This cross-frame stands in the body of a small unmanned aircraft, between camera bay and fuel tank. One goes into each of 30 aircraft a year.

Datum: body centreline and shell seam (x = z = 0).

- Shell, 1.5 mm thick: at this station about 384 mm wide outside, 103 mm above and 76 mm below the seam. The frame supports it, except where the hatch is.
- Seam tape inside: 0.5 mm thick, 10 mm each side of z = 0.
- Hatch ledge under the top skin: 1.6 mm thick, out to x = ±90.
- Camera deck's tenon: x ±30, z 62 to 68. Shelf's tenon: x −150 to −115, z −6 to 0.
- Tank behind: M3 threads at (±65, −25) and (±45, 48). Its 60 mm hand hole, centred at z = −8, must stay reachable.
- Leads pass each side at x 101 to 142, z 7 to 23.
- Loads at 3.8 g: tank 130 N, camera deck 65 N.
- Fuel vapour and damp are possible.

The frame is flat and bonded along its edge, so 4 mm plywood, laser cut, suits it. It is sealed all over with thin epoxy before bonding, because damp would enter by the cut edges.

The outline follows the shell's inside with 0.15 mm for glue. It steps back under the hatch ledge out to x = ±97, and is notched 11 mm above and below the seam so that the tape runs through.

A central window, 100 mm wide and 86 mm high with 14 mm corners, leaves room for a hand round the tank's opening. Two side windows, 53 x 22 mm, take the leads. Between central and side windows stand webs 49 mm wide, which carry the lower tank screws.

The deck's tenon has a closed slot with about 26 mm of wood beneath it, so its 65 N bears on wood as well as on glue. The slots have 0.1 mm of play on each side. Four 3.4 mm holes pass the tank's screws.

The part in build123d (millimetres):

```python
"""Tank frame."""

import math
from bisect import bisect
from functools import cache
from build123d import *

GLUE = 0.15
CUT = Mode.SUBTRACT
BODY_ROWS = [(0, -3, 1200, 105, 78, 2.0), (32, 5, 1190, 104, 77, 2.0), (62, 35, 1150, 96, 72, 1.9), (84, 95, 1108, 83, 64, 1.7),
             (106, 195, 1084, 66, 53, 1.5), (124, 315, 1073, 54, 44, 1.35), (138, 440, 1067, 48, 38, 1.25), (150, 555, 1063, 43, 34, 1.2),
             (172, 625, 1056, 38, 29, 1.15), (215, 682, 1045, 32, 22, 1.1), (262, 730, 1037, 28, 18, 1.05), (300, 765, 1033, 25, 16, 1),
             (335, 768, 1034, 25, 16, 1), (370, 771, 1035, 25, 16, 1)]  # x, leading edge, trailing edge, height, depth, crest shift
BODY_WALL = 1.5
ROOT_X = 335
LEDGE_T = 1.6
LINE_R = 0.75
LINE_DEPTH = 0.25
LINE_START = 0.02
TAPE_T = 0.5
TAPE_REACH = 10
TANK_FRAME = (650, 654)
SHELF = (-6, 0)
CAMERA_DECK = (62, 68)
TANK_SCREWS = [(-65, -25), (65, -25), (-45, 48), (45, 48)]


def block(x0, x1, y0, y1, z0, z1, mode=Mode.ADD):
    """A box between its faces."""
    with Locations(((x0 + x1) / 2, (y0 + y1) / 2, (z0 + z1) / 2)):
        Box(abs(x1 - x0), abs(y1 - y0), abs(z1 - z0), mode=mode)


def rod(d, start, end, mode=Mode.ADD):
    """A cylinder between two points."""
    way = Vector(end) - Vector(start)
    with Locations(Plane(start, z_dir=way)):
        Cylinder(d / 2, way.length, align=(Align.CENTER, Align.CENTER, Align.MIN), mode=mode)


def outline(corners, radius=0, grow=0):
    """A polygon with round corners, grown or shrunk all round."""
    if sum(a[0] * b[1] - a[1] * b[0] for a, b in zip(corners, corners[1:] + corners[:1])) < 0:
        corners = corners[::-1]
    with BuildSketch() as sketch:
        Polygon(*corners, align=None)
        if grow:
            offset(amount=grow, kind=Kind.INTERSECTION)
        if radius:
            fillet(sketch.vertices(), radius + grow)
    return sketch.sketch


def prism(sketch, z0, z1, mode=Mode.ADD, plane=Plane.XY):
    """A sketch extruded between two offsets of a plane."""
    add([Solid.extrude(plane.offset(z0) * face, plane.z_dir * (z1 - z0)) for face in sketch.faces()], mode=mode)


def across(sketch, y0, y1, mode=Mode.ADD):
    """A sketch in x and z, extruded along y."""
    prism(sketch, -y1, -y0, mode, Plane.XZ)


def window(x0, x1, y0, y1, radius=0):
    return outline([(x0, y0), (x1, y0), (x1, y1), (x0, y1)], radius)


def solve(rising, low, high):
    """Where a rising function passes zero."""
    for _ in range(36):
        middle = (low + high) / 2
        low, high = (middle, high) if rising(middle) < 0 else (low, middle)
    return high


class Skin:
    """A surface of aerofoils along x. side is 1 above the chord plane and -1 below; a runs from the leading edge (0) to the trailing edge (1)."""

    def __init__(self, row, stations):
        self.row, self.stations = row, stations

    def chord(self, x, share):
        lead, trail = self.row(x)[1:3]
        return lead + share * (trail - lead)

    def outside(self, x, a, side):
        top, bottom, crest = self.row(x)[3:]
        s = a * a / (a * a + crest * (1 - a * a))
        thickness = 2.969 * math.sqrt(s) - 1.26 * s - 3.516 * s**2 + 2.843 * s**3 - 1.036 * s**4  # NACA four-digit form
        return x, self.chord(x, a * a), side * (math.copysign(1, a) * (top if side > 0 else bottom) * thickness + 0.4 * s)

    def normal(self, x, a, side):
        u, v = ([q - p for p, q in zip(self.outside(x - dx, a - da, side), self.outside(x + dx, a + da, side))] for dx, da in ((0.05, 0), (0, 0.001)))
        n = (u[1] * v[2] - u[2] * v[1], u[2] * v[0] - u[0] * v[2], u[0] * v[1] - u[1] * v[0])
        return [side * c / math.hypot(*n) for c in n]

    def point(self, x, a, side, depth=0):
        return tuple(p - depth * n for p, n in zip(self.outside(x, a, side), self.normal(x, a, side)))

    def place(self, x, y):
        lead, trail = self.row(x)[1:3]
        return math.sqrt(max(y - lead, 0) / (trail - lead))

    def height(self, x, y, side, depth=0):
        """z of the surface that lies depth inside the skin."""
        u, v = x, y
        for _ in range(8 if depth else 0):
            n = self.normal(u, self.place(u, v), side)
            u, v = x + depth * n[0], y + depth * n[1]
        return self.point(u, self.place(u, v), side, depth)[2]

    def least(self, spots, side, depth):
        return side * min(side * self.height(x, y, side, depth) for x, y in spots)

    def seat(self, x, y, side, depth=0):
        """A place on the skin, its Z pointing out."""
        a = self.place(x, y)
        return Plane(self.point(x, a, side, depth), z_dir=self.normal(x, a, side)).location

    def curve(self, x, places, side, depth, flat):
        points = [self.point(x, a, side, depth) for a in places]
        return Edge.make_spline([(x if flat else p[0], *p[1:]) for p in points], parameters=list(range(len(points))))

    @cache
    def half(self, side, depth=0, past=0):
        """All that lies under one side's surface, down to well beyond the chord plane."""
        first, *middle, last = self.stations
        wires, floor = [], -side * (60 + past)
        for x in (first - past, *middle, last + past):
            edge = self.curve(x, [k / 20 for k in range(-1, 22)], side, depth, x not in middle)
            a, b = edge @ 0, edge @ 1
            wires.append(Wire([edge, *Wire.make_polygon([b, (b.X, b.Y, floor), (a.X, a.Y, floor), a], close=False).edges()]))
        return Solid.make_loft(wires)

    def layer(self, corners, side, outer, inner, margin=12):
        """The layer between two depths, a little larger than the corners."""
        x0, x1 = min(x for x, _ in corners) - margin, max(x for x, _ in corners) + margin
        places = [self.place(x + i * margin, y + j * margin) for x, y in corners for i in (-0.7, 0.7) for j in (-0.7, 0.7)]
        places = [min(places) + (max(places) - min(places)) * k / 9 for k in range(10)]
        wires, steps = [], 12 if x1 - x0 < 200 else 24
        for k in range(steps + 1):
            a, b = (self.curve(x0 + (x1 - x0) * k / steps, places, side, depth, k in (0, steps)) for depth in (outer, inner))
            wires.append(Wire([a, Edge.make_line(a @ 1, b @ 1), b, Edge.make_line(b @ 0, a @ 0)]))
        return Solid.make_loft(wires)

    def whole(self, x0, x1, depth=0, end=1.0):
        """Both sides in one solid, from the leading edge to a share of the chord."""
        wires = []
        for x in (x0, x1):
            points = [self.point(x, math.sqrt(end) * abs(k) / 16, 1 if k > 0 else -1, depth) for k in range(-16, 17)]
            edge = Edge.make_spline([(x, *p[1:]) for p in points], parameters=list(range(33)))
            wires.append(Wire([edge, Edge.make_line(edge @ 1, edge @ 0)]))
        return Solid.make_loft(wires, ruled=True)

    def nose(self, xs, end, outer, inner):
        """The layer between two depths round the leading edge; end gives how far it reaches at x on each side."""
        wires = []
        for x in xs:
            runs = [[self.point(x, end(x, side) * k / 6, side, depth) for side in (-1, 1) for k in (range(6, 0, -1) if side < 0 else range(7))] for depth in (outer, inner)]
            a, b = (Edge.make_spline([(x if x in (xs[0], xs[-1]) else p[0], *p[1:]) for p in run], parameters=list(range(13))) for run in runs)
            wires.append(Wire([a, Edge.make_line(a @ 1, b @ 1), b, Edge.make_line(b @ 0, a @ 0)]))
        return Solid.make_loft(wires)

    def chordwise_line(self, x):
        """The centre line of a panel line's round, from near the leading edge to beyond the trailing edge."""
        first = math.sqrt(LINE_START)
        return self.curve(x, [first + (1.003 - first) * k / 20 for k in range(21)], 1, LINE_DEPTH - LINE_R, False)

    def line_between(self, start, end):
        """The centre line of a panel line's round that is straight in plan."""
        spots = [[a + (b - a) * k / 16 for a, b in zip(start, end)] for k in range(17)]
        return Edge.make_spline([self.point(x, self.place(x, y), 1, LINE_DEPTH - LINE_R) for x, y in spots])

    def between(self, upper, lower):
        top, bottom = Edge.make_spline(upper), Edge.make_spline(lower)
        return Face(Wire([bottom, Edge.make_line(lower[-1], upper[-1]), top, Edge.make_line(upper[0], lower[0])]))

    def rib(self, faces, y0, y1, depth):
        """A rib's outline in y and z, which both its faces keep inside the skin."""
        ys = [y0 + (y1 - y0) * (k / 22) ** 1.8 for k in range(23)]
        return self.between(*([(y, self.least([(x, y) for x in faces], side, depth)) for y in ys] for side in (1, -1)))

    def hoop(self, faces, depth, limit=None, steps=20):
        """A frame's outline in x and z, all round or out to a limit."""
        z = lambda x, side: self.least([(x, y) for y in faces], side, depth)
        if limit:
            xs = [limit * k / steps for k in range(-steps, steps + 1)]
            return self.between(*([(x, z(x, side)) for x in xs] for side in (1, -1)))
        width = solve(lambda x: 0.05 + z(x, -1), 0, ROOT_X)
        xs = [width * math.sin(math.pi / 2 * k / steps) for k in range(1 - steps, steps)]
        return Face(Wire([Edge.make_spline([(width, 0), *((x, z(x, 1)) for x in xs[::-1]), (-width, 0), *((x, z(x, -1)) for x in xs)], periodic=True)]))

    def hinge(self, x, share):
        """A point of a hinge line, and half the thickness there."""
        top, bottom = (self.outside(x, math.sqrt(share), side) for side in (1, -1))
        return Vector(x, top[1], (top[2] + bottom[2]) / 2), (top[2] - bottom[2]) / 2

    def hinge_frame(self, x, share):
        """X along the hinge, Y aft, Z up."""
        at = self.hinge(x, share)[0]
        way = (self.hinge(x + 1, share)[0] - at).normalized()
        return Plane(at, x_dir=way, z_dir=way.cross(Vector(0, 1, 0))).location


def body_control(u):
    """The cubic B-spline of the body's rows."""
    k = min(int(u), len(BODY_ROWS) - 3)
    t = u - k
    rows = [BODY_ROWS[i] if i >= 0 else (-BODY_ROWS[1][0], *BODY_ROWS[1][1:]) for i in range(k - 1, k + 3)]
    weights = ((1 - t) ** 3, 3 * t**3 - 6 * t**2 + 4, -3 * t**3 + 3 * t**2 + 3 * t + 1, t**3)
    return [sum(w * r for w, r in zip(weights, column)) / 6 for column in zip(*rows)]


BODY_TABLE = [body_control(k / 400) for k in range(400 * len(BODY_ROWS) - 400)]


def body_row(x):
    k = min(bisect(BODY_TABLE, abs(x), key=lambda row: row[0]), len(BODY_TABLE) - 1)
    a, b = BODY_TABLE[k - 1], BODY_TABLE[k]
    return [p + (q - p) * (abs(x) - a[0]) / (b[0] - a[0]) for p, q in zip(a, b)]


BODY_STEPS = 2 * len(BODY_ROWS) - 3
BODY = Skin(body_row, [math.copysign(body_control(abs(k) / 2)[0], k) for k in range(-BODY_STEPS, BODY_STEPS + 1)])
IN_BODY = BODY_WALL + GLUE
UNDER_LEDGE = IN_BODY + LEDGE_T + 0.5


def spot(place, *point):
    return (place * Pos(*(point or (0, 0, 0)))).position


def way(place, *vector):
    return spot(place, *(vector or (0, 0, 1))) - spot(place)


def bores(d, spots, y0, y1):
    for x, z in spots:
        rod(d, (x, y0, z), (x, y1, z), CUT)


def mortises(faces, *tenons, hands=(-1, 1)):
    """A frame's slots for the tenons (x0, x1, z0, z1) of rails and decks, and their mirror images."""
    for x0, x1, z0, z1 in tenons:
        for side in hands:
            block(side * (x0 - 0.1), side * (x1 + 0.1), *faces, z0 - 0.1, z1 + 0.1, CUT)


CAMERA_TENON = (-30, 30, *CAMERA_DECK)
SHELF_TENON = (-150, -115, *SHELF)


def relief(faces, half, depth=UNDER_LEDGE):
    """A frame's edge, set back under a hatch's ledge."""
    edge = [(x, BODY.least([(x, y) for y in faces], 1, depth)) for x in (half * math.sin(math.pi * k / 48) for k in range(-24, 25))]
    across(outline(edge + [(half, 150), (-half, 150)]), *faces, CUT)


def tape_notches(faces):
    """A frame's edges, set back where the seam's tape passes."""
    half = TAPE_REACH + 1
    x = solve(lambda x: half + BODY.least([(x, y) for y in faces], -1, IN_BODY + TAPE_T + 0.5), 0, ROOT_X)
    for side in (-1, 1):
        block(side * round(x, 1), side * ROOT_X, *faces, -half, half, CUT)


with BuildPart() as part:
    across(BODY.hoop(TANK_FRAME, IN_BODY, steps=30), *TANK_FRAME)
    relief(TANK_FRAME, 97)
    across(window(-50, 50, -50, 36, 14), *TANK_FRAME, CUT)
    for side in (-1, 1):
        across(window(side * 99, side * 152, 4, 26, 4), *TANK_FRAME, CUT)
    bores(3.4, TANK_SCREWS, *TANK_FRAME)
    tape_notches(TANK_FRAME)
    mortises(TANK_FRAME, CAMERA_TENON)
    mortises(TANK_FRAME, SHELF_TENON, hands=(1,))

result = part.part
```
